The open steel head of a construction-kit robot needs a pair of eyes that look forward.

- Each eye piece bolts to the inner face of a head lug. That face is 19.1 mm from the head's centre plane, and the lug is 12.4 mm wide.
- Datum: the M3.5 screw's axis, across the head. Its nut, 6 mm across flats and 2.8 mm thick, sits on the inside of the eye piece and is held with a flat spanner.
- The eye is a visible ring or opening facing forward, 10 to 12 mm to the side of the centre plane and 6 to 10 mm ahead of the datum.
- Left and right eyes must not touch at the centre plane.
- The piece should be useful in other builds with the same screws.
- Handled by children; no load beyond knocks.
- 100,000 a year.

A face that looks forward, bolted to one that looks sideways, is a right-angle bracket. I make both legs alike, with a 4.3 mm hole 8 mm from the corner and a round end. One hole takes the screw and the other, left empty, is the eye. Since each leg is symmetrical about its middle line, the same piece serves both sides of the head and works as an ordinary angle bracket elsewhere.

The 8 mm leg puts the eye 11.1 mm from the centre plane. It also leaves 3.8 mm between the nut's corners and the front leg, for the spanner. Each leg ends 14.2 mm from the corner, so the two eyes stay nearly 10 mm apart.

DC01 steel 0.76 mm thick bends cleanly to a 0.6 mm inside radius. At 100,000 a year a progressive die pierces, trims and bends it. Tumbling takes off the burrs before powder coating.

The part in build123d (millimetres):

```python
"""Eye bracket. The origin is on the outside of the corner, at mid-width.

The screw's axis, the brief's datum, runs along y at z = 8; the eye looks toward -z.
"""

from build123d import *

PITCH = 12.7
STRIP_W = 12.4
SHEET = 0.76
HOLE = 4.3
BEND_R = 0.6
LUG = 8.0  # outside of the corner to the hole in each leg
EYE_ANGLE = (LUG, 1)


def folded(path, thickness, radius):
    """Side view of a sheet whose middle runs along path (y, z), with square bends."""
    with BuildSketch(Plane.YZ) as side:
        with BuildLine():
            FilletPolyline(*path, radius=radius + thickness / 2)
        trace(line_width=thickness)
    return side.sketch


def angle_bracket(lug, upright_holes):
    toe = lug + STRIP_W / 2
    tip = toe + (upright_holes - 1) * PITCH
    with BuildPart() as part:
        extrude(folded([(SHEET / 2, tip), (SHEET / 2, SHEET / 2), (toe, SHEET / 2)], SHEET, BEND_R), STRIP_W / 2, both=True)
        for plane, end, holes in ((Plane.XZ, tip, upright_holes), (Plane.XY, toe, 1)):
            with BuildSketch(plane):
                SlotOverall(2 * end, STRIP_W, rotation=90)
                with Locations(*[(0, lug + n * PITCH) for n in range(holes)]):
                    Circle(HOLE / 2, mode=Mode.SUBTRACT)
            extrude(amount=tip + 1, both=True, mode=Mode.INTERSECT)
    return part.part


result = angle_bracket(*EYE_ANGLE)
```
